Pupils must be able to slide a battery holder out of a robot's rear without a tool, and otherwise it has to stay put while the robot dances. The holder is 58 wide, 30 deep and 32 high, with a 0.2 ribbon under and over it; from a datum on the deck under its middle (x right, y to the rear, where it comes out), 2.2 mm screws come up through the 3 mm deck at (±33.5, -10), and the ceiling is 37 up. A snap clip stands 7 out from the left end between y = 1 and 14.5, contact rivets on the right end reach 25.7 up, posts stand from x = ±37.8 outward, and ten are made a year.

I make it one PETG print: an arch with two front stops and a sprung latch. It prints roof down, so the legs rise without support and the latch's layers run along its length, the way it bends.

The opening is 58.8 x 32.8, which leaves 0.4 of play on each side and over the ribbon. The left leg is only 13 long and ends 3 mm short of the clip. The right leg is 25 long, to keep the holder from swinging out round the latch.

The latch springs from the right boss. Its arm is 1.6 thick and about 22 free, and the hook catches 1.6 of the holder's rear edge. Pushing it clear strains the root by 1.5 x 1.6 x 1.6 / 22² = 0.8%, which PETG stands repeatedly. The hook has a 30 degree lead-in and stays above the rivets. Screws enter 1.8 holes, 9 deep, in 6 mm bosses.

CAD program (CadQuery, mm):

```python
"""Battery strap. The origin is on the deck, under the holder's middle. The left leg ends well ahead of the clip; the latch springs from the right boss.
The right leg is as long as the roof, and keeps the holder from swinging out round the latch's hook."""

import math
import cadquery as cq

TAPPING_PILOT, TAPPING_DEPTH = 1.8, 9  # for 2.2 tapping screws; the depth of blind holes
HOLDER_L = 58
HOLDER_W = 30
HOLDER_H = 32
RIBBON_T = 0.2
STRAP_T, STRAP_W, STRAP_LEG_W, STRAP_STOP_W, HOLDER_PLAY = 2, 25, 13, 8, 0.4
STRAP_HOLES, STRAP_HOLE_Y, STRAP_BOSS_D = 67, -10, 6  # from the holder's middle
LATCH_T, LATCH_H, LATCH_GAP, LATCH_TIP = 1.6, 14, 1, 21
HOOK, HOOK_H, HOOK_LEAD_IN = 1.6, 8.6, 30  # it rides on the holder's end above the eyelets
STRAP_INSIDE, STRAP_RISE = HOLDER_L + 2 * HOLDER_PLAY, HOLDER_H + 2 * RIBBON_T + HOLDER_PLAY
SIDES = (1, -1)  # right, left


def mirrored(x, y):
    return [(side * x, y) for side in SIDES]


inside, front, top = STRAP_INSIDE / 2, -HOLDER_W / 2, STRAP_RISE + STRAP_T
outside, catch, hook = inside + STRAP_T, HOLDER_W / 2 + HOLDER_PLAY, HOLDER_L / 2 - HOOK
arm, back = outside + LATCH_GAP, outside + LATCH_GAP + LATCH_T
ramp = hook + (LATCH_TIP - catch - 0.5) * math.tan(math.radians(HOOK_LEAD_IN))
leg_end, roof_end, bosses = front + STRAP_LEG_W, front + STRAP_W, mirrored(STRAP_HOLES / 2, STRAP_HOLE_Y)

# legs with a lead-in, stops and bosses
legs = (
    cq.Workplane("XY")
    .polyline([(inside, front), (outside - STRAP_STOP_W, front), (outside - STRAP_STOP_W, front - STRAP_T), (outside, front - STRAP_T), (outside, leg_end), (inside + 1, leg_end), (inside, leg_end - 2)])
    .close()
    .extrude(top)
    .mirror("YZ", union=True)
)
right_leg = (  # the right leg's full length
    cq.Workplane("XY")
    .polyline([(inside, front), (outside, front), (outside, roof_end), (inside + 1, roof_end), (inside, roof_end - 2)])
    .close()
    .extrude(top)
)
boss_rounds = cq.Workplane("XY").pushPoints(bosses).circle(STRAP_BOSS_D / 2).extrude(top)
boss_webs = (
    cq.Workplane("XY")
    .pushPoints(mirrored((outside + STRAP_HOLES / 2) / 2, STRAP_HOLE_Y))
    .rect(STRAP_HOLES / 2 - outside, STRAP_BOSS_D)
    .extrude(top)
)

# roof with a lead-in
roof = (
    cq.Workplane("YZ")
    .polyline([(front, STRAP_RISE), (roof_end - 2, STRAP_RISE), (roof_end, STRAP_RISE + 1), (roof_end, top), (front, top)])
    .close()
    .extrude(outside, both=True)
)

# the latch's arm and thumb piece
latch = (
    cq.Workplane("XY")
    .workplane(offset=top)
    .polyline([(arm, STRAP_HOLE_Y), (back, STRAP_HOLE_Y), (back, LATCH_TIP), (ramp, LATCH_TIP), (ramp, catch), (arm, catch)])
    .close()
    .extrude(-LATCH_H)
    .edges("|Z")
    .edges(">Y")
    .edges(">X")
    .fillet(1)
)
latch_hook = (
    cq.Workplane("XY")
    .workplane(offset=top)
    .polyline([(ramp, catch), (ramp, LATCH_TIP), (hook, catch + 0.5), (hook, catch)])
    .close()
    .extrude(-HOOK_H)
)

pilots = cq.Workplane("XY").pushPoints(bosses).circle(TAPPING_PILOT / 2).extrude(TAPPING_DEPTH)

result = (
    legs.union(right_leg)
    .union(boss_webs)
    .union(boss_rounds)
    .union(roof)
    .union(latch)
    .union(latch_hook)
    .cut(pilots)
)
```
